Each wheel drive of an indoor robot ends in a brake and an encoder, which need protection from dust and a tight cable entry. Datum: drive axis and the shield face on which the cover seats.

- Brake: 46 mm across, 25 mm long. Encoder behind it: 11 mm more.
- Leads up to 1.4 mm thick run past the brake to the shield.
- The shield is 67 mm across, with four M3 clearance holes on a 60 mm circle at 45° and threads behind them.
- A cable gland, M12 × 1.5, enters on the axis.
- Suspension bars leave 50 mm of length; the gland may stand further out.
- A rubber stop, 26 mm from the face, has its top 35 mm below the axis. The cover must land on it after the wheel drops 8 mm, with about 50 N.
- Needed: 80 a year.

The rubber stop decides the outside: 35 − 8 = 27 mm of radius, so the barrel is 54 mm across. Being round throughout, the cover is turned from 6061-T6, then bored out in soft jaws and anodised.

A 2 mm wall leaves a 50 mm bore. That gives a 2 mm gap round the brake, enough for the 1.4 mm leads. The cover is 49 mm long with a 6 mm end, so the inside is 43 mm deep. Brake and encoder take 36 mm, and the leads turn in the remaining 7 mm.

The end is thicker than the wall because it carries the gland: 6 mm gives four turns of M12 × 1.5. At the open side a 67 mm flange, 2.5 mm thick, matches the shield and takes the four M3 screws outside the barrel.

The part in build123d (millimetres):

```python
"""End cover, about the drive axis. z = 0 is the outer face of the gland's end; the shield face is at z = 49."""

import math
from typing import NamedTuple
from build123d import *

KNUCKLE_AT = 136
SHIELD_D = 67
SHIELD_T = 5
SHIELD_PCD = 60
SHIELD_AT = KNUCKLE_AT - SHIELD_T
END_COVER_AT, END_COVER_D, END_COVER_WALL, END_COVER_FLANGE = 82, 54, 2, 2.5
GLAND_D = 12
GLAND_THREAD = 6
DOWEL_D = 4
PITCH = {3: 0.5, 4: 0.7, 5: 0.8, 6: 1, 8: 1.25, GLAND_D: 1.5}
CLEAR = {3: 3.4, 4: 4.5, 5: 5.5, 6: 6.6, 8: 9}
Z = Vector(0, 0, 1)
TOP = (Align.CENTER, Align.CENTER, Align.MAX)


class Bore(NamedTuple):
    """A hole: its mouth, the way it runs, diameter and depth. kind: "plain", "drilled" (too close for the laser), "ream" (through), "pin" (reamed 1.5 and drilled 2 deeper than its dowel goes), "tap" (through) or "blind" (tapped, drilled three pitches deeper)."""

    at: tuple
    along: Vector
    d: float
    depth: float
    kind: str = "plain"
    sink: float = 0

    @property
    def mouth(self):
        """Where a screw's head bears, with its shank in the hole."""
        return Plane(self.at, z_dir=-self.along).location


def polar(r, angle, z=0.0):
    return r * math.cos(math.radians(angle)), r * math.sin(math.radians(angle)), z


def circle_of(pcd, z, angles=(45, 135, 225, 315)):
    return [polar(pcd / 2, a, z) for a in angles]


def clearance(points, along, size, depth, sunk=False):
    return [Bore(p, along, CLEAR[size], depth, sink=2.24 * size * sunk) for p in points]


def tapped(points, along, size, depth, kind="tap"):
    return [Bore(p, along, size, depth, kind) for p in points]


def drill(holes):
    """Cuts the holes in the piece that is being built."""
    for hole in holes:
        with Locations(hole.mouth):
            Cylinder(hole.d / 2, hole.depth, align=TOP, mode=Mode.SUBTRACT)
            if hole.kind == "blind":
                Cylinder((hole.d - PITCH[hole.d]) / 2, hole.depth + 3 * PITCH[hole.d], align=TOP, mode=Mode.SUBTRACT)
            if hole.kind == "pin":
                Cylinder(hole.d / 2, hole.depth + 1.5, align=TOP, mode=Mode.SUBTRACT)
                Cylinder((DOWEL_D - 0.2) / 2, hole.depth + 2, align=TOP, mode=Mode.SUBTRACT)
                with Locations((0, 0, -hole.depth - 2)):
                    Cone(0, (DOWEL_D - 0.2) / 2, 0.3 * (DOWEL_D - 0.2), align=TOP, mode=Mode.SUBTRACT)
            if hole.sink:
                Cone(hole.d / 2, hole.sink / 2, (hole.sink - hole.d) / 2, align=TOP, mode=Mode.SUBTRACT)


def turned(*corners):
    """The half section of a round piece, from corners (diameter, z) or (diameter, z, chamfer)."""
    with BuildSketch(Plane.XZ) as half:
        with BuildLine():
            Polyline([(c[0] / 2, c[1]) for c in corners], close=True)
        make_face()
        for d, z, size in (c for c in corners if len(c) > 2):
            chamfer(half.vertices().sort_by_distance((d / 2, z))[0], size)
    return half.sketch


END_COVER_L = SHIELD_AT - END_COVER_AT
END_COVER_HOLES = clearance(circle_of(SHIELD_PCD, END_COVER_L), -Z, 3, END_COVER_FLANGE) + tapped([(0, 0, 0)], Z, GLAND_D, GLAND_THREAD)


def end_cover_section():
    inside, flange, core = END_COVER_D - 2 * END_COVER_WALL, END_COVER_L - END_COVER_FLANGE, GLAND_D - PITCH[GLAND_D]
    return turned((core, 0), (END_COVER_D, 0, 1), (END_COVER_D, flange), (SHIELD_D, flange, 0.5), (SHIELD_D, END_COVER_L), (inside, END_COVER_L, 0.5), (inside, GLAND_THREAD), (core, GLAND_THREAD))


with BuildPart() as cover:
    revolve(end_cover_section(), Axis.Z)
    drill(END_COVER_HOLES)

result = cover.part
```
